The pilot's camera must look forward past a radar on a drone's nose. This part carries the camera and shields its lead on the way into the electronics tray.

Datum: the tray's centre plane, front face and underside.
- The tray's side wall is 44 mm from the centre plane at 65 mm height, and leans in 1.5 degrees downward.
- Two M4 screws go through that wall, 56 and 138 mm behind the front face, 36 mm up. The lead enters 18 mm behind the face, at the same height, by a 12 mm hole.
- The radar's flank is 46 mm out from the centre plane, on the same side; it reaches 66 mm forward.
- The camera weighs 110 g and is 58 mm wide. It takes two M4 screws from behind, 34 mm apart, with a 3.8 mm lead midway between them, 78 mm out and 26 mm up. Its body is centred 3 mm below the lead.
- Landings of 3 g, sun, spray and hosing.
- 4,000 a year.

With its seat level with the radar's front, the camera has a clear view past it, so I put the seat about 67 mm ahead of the tray. A bracket would do that but leave the lead bare, so the part is a hollow hood on a 32 mm wide duct along the tray.

It is moulded in PA6-GF30 with 2.5 mm walls. The underside is open: the core leaves that way, and water drains. The 1.5 degrees of draft match the tray's lean, so the duct's side lies flat on its wall. The hood stops 0.5 mm short of the radar.

The camera's 110 g and the part's own 120 g or so make only about 7 N at 3 g. The camera sits some 140 mm ahead of the front screw, so with the screws 82 mm apart that one takes about 13 N and the rear one 6 N. Both hold it easily. The duct runs on 41 mm behind the rear screw.

All side holes lie across the draw. They are drilled in a jig, which avoids slides in the mould. A 9 mm hole in the hood's rear wall lets a driver reach the camera's outer screw.

CAD program (FreeCAD, mm):

```python
"""Camera pod. The tray's centre plane is x = 0, its front face y = -428 and its underside z = 526; the pod lies on the -x side, and forward is -y."""

import math
import FreeCAD as App
import Part
from FreeCAD import Vector

NODE_Y = 222
BEAM_W = 30
NOSE_BACK, NOSE_FRONT, TRAY_W = -NODE_Y - BEAM_W / 2, -428, 88
TRAY_RIM = 591
TRAY_DRAFT = 1.5
RADAR_X = (-46, 126)
POD_X, POD_FRONT, POD_Z, DUCT_W = -113, -496, (532, 580), 32
POD_SCREWS, POD_PORT_Y, POD_SCREW_Z = (-290, -372), -410, 562


def tan(degrees):
    return math.tan(math.radians(degrees))


def plan(points, r, z, inset=0):
    """A counterclockwise polygon at height z; r rounds all its corners, then inset moves the whole outline inward."""
    points = [Vector(x, y, z) for x, y in points]
    arcs = []
    for i, p in enumerate(points):
        before = (p - points[i - 1]).normalize()
        after = (points[(i + 1) % len(points)] - p).normalize()
        n1, n2 = before.cross(Vector(0, 0, 1)), after.cross(Vector(0, 0, 1))
        reach = r if before.cross(after).z > 0 else -r  # negative at an inside corner
        centre = p - (n1 + n2) * (reach / (1 + n1.dot(n2)))
        middle = (n1 + n2).normalize()
        arcs.append([centre + n * (reach - inset) for n in (n1, middle, n2)])
    edges = []
    for i, arc in enumerate(arcs):
        edges.append(Part.Arc(*arc).toShape())
        edges.append(Part.LineSegment(arc[2], arcs[(i + 1) % len(arcs)][0]).toShape())
    return Part.Wire(edges)


def prism(points, r, z0, z1, draft, edge):
    """The rounded polygon extruded up from z0 to z1, narrowing by the draft; edge rounds its far end."""
    solid = Part.makeLoft([plan(points, r, z0), plan(points, r, z1, (z1 - z0) * tan(draft))], True, True)
    return solid.makeFillet(edge, [e for e in solid.Edges if e.CenterOfMass.z > z1 - 0.001])


def peg(d, z0, z1, x, y, draft):
    """A round hole, d across at z0 and narrowing down toward z1."""
    return Part.makeCone(d / 2, d / 2 - (z0 - z1) * tan(draft), z0 - z1, Vector(x, y, z0), Vector(0, 0, -1))


def rod(d, start, way, length):
    return Part.makeCylinder(d / 2, length, Vector(*start), Vector(*way))


BACK = (-1, 0, 0)
FORE = (0, -1, 0)
AFT = (0, 1, 0)


def tray_side(z):
    return TRAY_W / 2 - (TRAY_RIM - z) * tan(TRAY_DRAFT)


PORT_D = 12


def pod_holes(x, way):
    return [*(rod(4.5, (x, y, POD_SCREW_Z), way, 4) for y in POD_SCREWS), rod(PORT_D, (x, POD_PORT_Y, POD_SCREW_Z), way, 4)]


CAMERA_X, CAMERA_Z, CAMERA_SCREW = -78, 552, 17
DUCT_SIDE = -tray_side(POD_Z[0])
POD_FACE = POD_FRONT + (CAMERA_Z - POD_Z[0]) * tan(TRAY_DRAFT)
KEY_WAY = rod(9, (CAMERA_X - CAMERA_SCREW, NOSE_FRONT, CAMERA_Z), FORE, 4)  # for the driver, to the camera's outer screw
POD_HOLES = [KEY_WAY, *pod_holes(-tray_side(POD_SCREW_Z) + 0.5, BACK), *[rod(d, (CAMERA_X + x, POD_FACE - 0.5, CAMERA_Z), AFT, 4) for x, d in ((-CAMERA_SCREW, 4.5), (0, 12), (CAMERA_SCREW, 4.5))]]


def pod_moulding():
    """A duct along the tray that ends in a hood beside the radar, and carries the pilot camera."""
    def body(w, z1, edge):
        right, left, step, back = DUCT_SIDE - w, DUCT_SIDE - DUCT_W + w, RADAR_X[0] - 0.5 - w, NOSE_BACK - 12 - w
        points = [(right, back), (left, back), (left, NOSE_FRONT - w), (POD_X + w, NOSE_FRONT - w), (POD_X + w, POD_FRONT + w), (step, POD_FRONT + w), (step, NOSE_FRONT + 1), (right, NOSE_FRONT + 9)]
        return prism(points, 6 - w / 2, POD_Z[0], z1, TRAY_DRAFT, edge)

    pod = body(0, POD_Z[1], 3.5)
    pod = pod.cut(body(2.5, POD_Z[1] - 2.5, 1))
    return pod.cut(peg(9, POD_Z[1], POD_Z[1] - 0.8, DUCT_SIDE - DUCT_W / 2, POD_PORT_Y, 20))


blank = pod_moulding()

result = blank.cut(POD_HOLES)
Part.show(result)
```
